Our robot's chest has a flat, leaning front panel in a white printed shell. Marketing wants a green line round it that people recognise from across a yard.

On the panel, measure u from the middle and v up from the brow line. The flat ends at v = 8.4 above and -228 below. It is 218 wide at the top, where its corners have a 28 radius, and 227 at the bottom. A dark window takes up u = ±62, v = -150 to -22, and must stay clear. The bottom edge borders the abdomen and should stay open.

No load, but it sits in rain and sun and gets wiped down. No fasteners may show. Forty a year.

The line lies on a flat panel, so it can be cut from flat sheet: 2 mm acrylic, coloured right through, so wiping and scratches don't wear the green away. A laser cuts the outline without tooling.

The shape is an arch open at the bottom, since that edge must stay free. The band is 12 mm wide. It follows the panel's sides, 216 wide at the top and 225 at the bottom, and stays about 1 mm inside the edge all round, so a small error in the shell doesn't leave it overhanging.

The outer corners repeat the panel's 28 radius and the inner ones have 16, which keeps the band's width round the bend. Its inner edge stays 17 mm from the window above and more than 30 mm at the sides.

It is bonded over its whole back, so there are no holes, which would show and could start cracks in acrylic.

The part in build123d (millimetres):

```python
"""Chest trim."""

import math
from build123d import *

def sin(degrees):
    return math.sin(math.radians(degrees))


def tan(degrees):
    return math.tan(math.radians(degrees))


def rim(points):
    """The closed wire through points (u, v) or (u, v, corner radius)."""
    edges, ends = [], []
    for before, p, after in zip([points[-1], *points], points, [*points[1:], points[0]]):
        here = Vector(p[0], p[1])
        a, b = (Vector(before[0], before[1]) - here).normalized(), (Vector(after[0], after[1]) - here).normalized()
        radius, half = p[2] if len(p) > 2 else 0, a.get_angle(b) / 2
        back = radius / tan(half)
        ends.append((here + a * back, here + (a + b).normalized() * (radius / sin(half) - radius) if radius else None, here + b * back))
    for (start, mid, end), (following, _, _) in zip(ends, [*ends[1:], ends[0]]):
        if mid is not None:
            edges.append(Edge.make_three_point_arc(start, mid, end))
        if (following - end).length > 1e-6:
            edges.append(Edge.make_line(end, following))
    return Wire(edges)


def outline(points, plane=Plane.XY):
    """The sketch inside rim(points), on a plane and facing the same way."""
    face = Face(rim(points))
    return plane * (face if face.normal_at().Z > 0 else Face(rim(points[::-1])))


BROW_Z, HEM_Z = 16, -200
CHEST = [(-168, -95, 109, 114, 24, 28), (-162, -90, 117, 120, 38, 30), (-140, -74, 127, 124, 58, 30), (-90, -40, 142, 129, 79, 24), (-20, 0, 154, 131, 90, 18),
         (60, 55, 161, 131, 100, 16), (115, 104, 162, 129, 116, 16), (137, 122, 158, 125, 116, 16), (145, 129, 148, 116, 108, 16)]


def chest_plane(brow, hem):
    """A leaning plane of the chest: origin at the brow, u to the left, v up, facing forward."""
    rise = Vector(0, brow - hem, BROW_Z - HEM_Z).normalized()
    return Plane((0, brow, BROW_Z), (1, 0, 0), Vector(1, 0, 0).cross(rise))


GLASS_T = 2
TRIM_W = 12


def chest_front_plane():
    return chest_plane(*CHEST[0][:2])


_, _, top_half, hem_half, top, radius = CHEST[0]
rise = chest_front_plane().y_dir.Z
high, low = (top - BROW_Z) / rise - 1, (HEM_Z - BROW_Z) / rise + 1
with BuildPart() as trim:
    extrude(outline([(hem_half - 1.5, low), (top_half - 1, high, radius), (1 - top_half, high, radius), (1.5 - hem_half, low), (TRIM_W + 1.5 - hem_half, low), (TRIM_W + 1 - top_half, high - TRIM_W, radius - TRIM_W),
                     (top_half - 1 - TRIM_W, high - TRIM_W, radius - TRIM_W), (hem_half - 1.5 - TRIM_W, low)]), GLASS_T)

result = trim.part
```
